Each hinge of a sandwich maker has two upright steel ears side by side, one on the lid and one on the base. They need a permanent pivot that never works loose or jams.

- Lid ear: 2 mm thick, eye 5.2 mm; must turn freely through 104 degrees.
- Base ear: 2 mm thick, eye 4.1 mm; the pivot is fixed in it.
- Free space: 0.4 mm on each side of the lid ear.
- Both ears are rounded at 6.5 mm radius about the eye.
- Load: 270 N across the pivot when the open lid is pushed back.
- Joined on the bench, with access from both ends.
- Steam, no later oiling.
- Two hinges in each product, so 400,000 a year.

A plain rivet would clamp both ears when it is closed. This one has a shoulder 5 mm in diameter and 2.8 mm long, which is the lid ear's 2 mm plus both gaps. Peening presses the base ear against the shoulder's end, and the lid ear keeps its play.

The 4 mm shank passes through the base ear. Its projecting end is peened to a head 6 mm across and 1.2 mm high. At the other end a 7.5 mm head, 2.5 mm high, keeps the lid ear on. Shear in the shank is 270 / 12.6 = 21 MPa and bending at its root 270 x 1.4 / 6.3 = 60 MPa, so strength allows a soft steel that peens without cracking: C10C, cold-headed and zinc plated.

The model, in FreeCAD:

```python
"""Hinge rivet."""

import FreeCAD as App
import Part
from FreeCAD import Vector

LEAF_T = 2
EAR_GAP = 0.4
RIVET_HEAD, RIVET_SHOULDER, RIVET_SHANK, RIVET_TAIL = (7.5, 2.5), 5, 4, (6, 1.2)


def rivet_shank():
    """Radius and height of head, shoulder and shank. The lid's ear turns on the shoulder."""
    (head_d, head_h), step = RIVET_HEAD, LEAF_T + 2 * EAR_GAP
    return [(0, -head_h), (head_d / 2 - 0.6, -head_h), (head_d / 2, 0.6 - head_h), (head_d / 2, 0), (RIVET_SHOULDER / 2, 0),
            (RIVET_SHOULDER / 2, step), (RIVET_SHANK / 2, step), (RIVET_SHANK / 2, step + LEAF_T)]


def turned(profile):
    points = [Vector(x, 0, z) for x, z in profile]
    face = Part.Face(Part.makePolygon(points + points[:1]))
    return face.revolve(Vector(0, 0, 0), Vector(0, 0, 1), 360)


shank, r = rivet_shank(), RIVET_TAIL[0] / 2
end = shank[-1][1]
top = end + RIVET_TAIL[1]

result = turned([*shank, (r, end), (r, top - 0.4), (r - 0.4, top), (0, top)])
Part.show(result)
```
